On top of the toy robot's head sits a window that glows red from a lamp inside. The head closes round it from front and rear.

Datum: the window's foot plane, the head's seam plane and the centre line. The opening is 20.7 wide at the seam. Ahead, it is 16.7 wide at 15.65 and closes almost to a point at 18.15. Behind, it is 19.7 wide at 9.75 and 10.3 wide at 10.75, where it ends. Each side has a slot from 0.15 below the foot plane to 1.45 above it, which runs out to 13 from the centre line. The helmet's crest beside the opening ends about 6.5 up; the window may rise to 10.

A child mustn't be able to pick it out with a fingernail, and it must take falls on the head of a 370 g toy. Yearly need: 200,000.

It must glow, take a knock and stay in without tools, so I choose clear red polycarbonate, injection-moulded as a hollow cap.

The plan follows the opening closely, with 0.05 of room a side at the seam and about 0.15 at the ends: 20.6 wide at the seam and 28.6 long. The sides draft by 1 degree. The top is part of a sphere of 30 mm radius. It stands 8.8 above the foot in the middle and about 7 at the sides, close to the crest there, so there is little to catch a nail.

Two wings, 1.2 thick and 10 long, widen the foot to 24. They enter the side slots as the head closes, and reach at least 1.6 under the edge of the opening. That holds the window upward and downward with no glue or screw; the opening's plan holds it fore and aft.

The wall is 1.3 at top and sides, so the light is even there. The rear end is up to 2.3 thick, and glows a little darker. The hollow's inside corners have a 0.65 radius, because polycarbonate cracks from sharp ones. The corners where the wings meet the sides have a radius of 0.3, because a pull on the window bends it just there. The slots have room for it: at rest the opening's edges clear it by about 0.05. A pull brings them down on the radius, close to the side, where they bend the wing least.

CAD program (build123d, mm):

```python
"""Crown window."""

import math
from functools import cache
from itertools import pairwise
from build123d import *

DRAFT = 1.0


def flipped(outline):
    return tuple((-u, *rest) for u, *rest in outline)[::-1]


def both(*half):
    """A symmetric outline from its +u half."""
    return half + tuple(p for p in flipped(half) if p[0])


CROWN_TOP, CROWN_R, CROWN_FOOT, CROWN_FLANGE, CROWN_WALL = 230.2, 30, 221.4, 1.2, 1.3
CROWN_PLAN = {True: ((0, 10.3), (15.5, 8.2), (18, 0.3)), False: ((0, 10.3), (9.6, 9.7), (10.6, 5))}  # distance from the seam, half width; front and rear
CROWN_WING, CROWN_WING_R = (12, 5), 0.3  # half width, half length; radius where it meets the side
UP = Vector(0, 0, 1)
BASE = (Align.CENTER, Align.CENTER, Align.MIN)


def slope(degrees):
    return math.tan(math.radians(degrees))


def runs(outline, inset):
    """An outline as runs of points from corner to corner, moved inward by inset."""
    marks = [k for k, p in enumerate(outline) if len(p) == 2]
    ring = [Vector(p[0], p[1]) for p in outline] * 2
    turn = math.copysign(1, sum(p.cross(q).Z for p, q in pairwise(ring[:len(outline) + 1])))
    edges = [Edge.make_spline(ring[a:b + 1]) for a, b in pairwise([*marks, marks[0] + len(outline)])]
    inward = lambda edge, t: UP.cross(edge % t) * turn
    mitres = [(inward(a, 1) + inward(b, 0)) / max(1 + inward(a, 1).dot(inward(b, 0)), 0.4) for a, b in pairwise([edges[-1], *edges, edges[0]])]
    out = []
    for edge, (first, last) in zip(edges, pairwise(mitres)):
        count = min(max(round(edge.length / 4), 1 if edge.length < 3 else 2), 12)
        spots = [k / count for k in range(count + 1)]
        out.append([edge @ t + (inward(edge, t) + (first - inward(edge, 0)) * (1 - t) + (last - inward(edge, 1)) * t) * inset for t in spots])
    return out


def ring(pieces):
    return Wire([Edge.make_spline(run, parameters=list(range(len(run)))) if len(run) > 2 else Edge.make_line(*run) for run in pieces])


def prism(outline, h0, h1, inset=0.0, draft=DRAFT):
    """An outline drawn up from h0 to h1. It has its size at the parting and narrows upward; a negative draft widens it."""
    def at(h):
        pieces = runs(outline, inset + h * slope(draft))
        straight = lambda run: max((p - run[0]).cross((run[-1] - run[0]).normalized()).length for p in run) < 1e-4
        return ring([[p + UP * h for p in (run[::len(run) - 1] if straight(run) else run)] for run in pieces])

    return Solid.make_loft([at(h0), at(h1)], ruled=True)


def dome(at, top, r):
    return Solid.make_sphere(r).moved(Location((*at, top - r), (0, 90, 0)))


def shell(outside, inside):
    with BuildPart() as piece:
        add(outside)
        add(inside, mode=Mode.SUBTRACT)
    return piece.part


@cache
def crown_window_halves():
    """The outside and the hollow. The origin lies in the foot plane, on the seam and the centre line; x runs across, y to the rear and z up."""
    plan = both(*((half, -h) for h, half in CROWN_PLAN[True][::-1]), *((half, h) for h, half in CROWN_PLAN[False][1:]))
    top = CROWN_TOP - CROWN_FOOT
    with BuildPart() as outside:
        with BuildSketch():
            Polygon(*plan, align=None)
        extrude(amount=top + 1, taper=DRAFT)  # truly flat sides, which take the radius at the wings
        add(dome((0, 0), top, CROWN_R), mode=Mode.INTERSECT)
        Box(2 * CROWN_WING[0], 2 * CROWN_WING[1], CROWN_FLANGE, align=BASE)
        half = CROWN_PLAN[True][0][1]
        roots = outside.edges().filter_by_position(Axis.Z, 0.1, CROWN_FLANGE + 0.01).filter_by_position(Axis.X, -half, half)
        fillet(roots, CROWN_WING_R)  # on top of the wings and at their ends
    plan = both((0, -CROWN_PLAN[True][2][0]), *((half, -h) for h, half in CROWN_PLAN[True][1::-1]), (CROWN_PLAN[False][1][1], CROWN_PLAN[False][1][0]))
    with BuildPart() as inside:
        add(prism(plan, 0, top, inset=CROWN_WALL) & dome((0, 0), top - CROWN_WALL, CROWN_R - CROWN_WALL))
        fillet(inside.edges() - inside.faces().sort_by(Axis.Z)[0].edges(), CROWN_WALL / 2)
    return outside.part, inside.part


result = shell(*crown_window_halves())
```
